Design the end fitting that joins a hydraulic rod to a sliding clamp.

Datum is the centre of a bought spherical bearing, whose outer ring is 68 mm across and 25 mm wide. It sits on a fixed stub square to the rod. Neighbouring faces limit you to 27 mm on the stub's side and 26 mm on the other. The bearing goes in from the stub's side, and its outer ring needs a shoulder with an opening of 58 mm.

The rod is 40 mm and ends in a thread, M24 × 2 and 34 mm long, behind a shoulder. With the rod drawn in, the cylinder's face is 100 mm from datum.

The rod pushes with 62 kN and pulls with 41 kN. It must not unscrew in use, and it has no flats of its own to hold it during assembly. Outdoors, in sand. 60 a year.

The fitting is a ball of 46 mm radius with a 48 mm neck, turned in one piece from C45. Two flats, 50 mm apart, keep it 1 mm clear of the nearer neighbour. They also take a spanner, which holds the rod while other parts are tightened.

The bearing has a 67.97 mm seat, a light press fit, bored 37.5 mm deep from the flat on the stub's side. Its ring then lies midway between the flats, against a 12.5 mm shoulder with the 58 mm opening. On the pull, the two sides of the eye offer about 1090 mm², so 41 kN gives 38 MPa.

The neck ends 90 mm from the bearing's centre, 10 mm short of the cylinder when the rod is in. Its M24 × 2 thread is 38 mm deep, so the rod's shoulder seats before the thread runs out. The drill stops 10 mm from the bearing seat. A cross hole for an M8 set screw locks the rod.

The part in CadQuery (millimetres):

```python
"""Rod eye."""

import cadquery as cq

FINE = 2  # pitch of the cylinders' threads
ROD_THREAD = 24
ROD_STUD = 34
BALL_R, BALL_W, NECK_D, NECK_L = 46, 50, 48, 90
LOCK_AT, LOCK_D = 70, 8  # a set screw locks the rod in its eye
BEARING_D = 68
RACE_W = 25
ABUT_OUTER = 58

EYE_TAP = (ROD_THREAD - FINE, ROD_STUD + 12, ROD_STUD + 4)  # drill, its depth, depth of thread
BEARING_SEAT = BEARING_D - 0.03

neck = cq.Workplane("XY").circle(NECK_D / 2).extrude(NECK_L)
lock = cq.Workplane("XZ", origin=(0, 0, LOCK_AT)).circle(LOCK_D / 2).extrude(-NECK_D / 2)

eye = (
    cq.Workplane("XY")
    .sphere(BALL_R)
    .intersect(cq.Workplane("XY").box(BALL_W, 2 * BALL_R + 2, 2 * BALL_R + 2))
    .union(neck)
    .faces(">X")
    .workplane(origin=(0, 0, 0))
    .cboreHole(ABUT_OUTER, BEARING_SEAT, (BALL_W + RACE_W) / 2)
    .faces(">Z")
    .workplane(origin=(0, 0, 0))
    .cboreHole(EYE_TAP[0], ROD_THREAD, EYE_TAP[2], EYE_TAP[1])
    .cut(lock)
)

result = eye
```
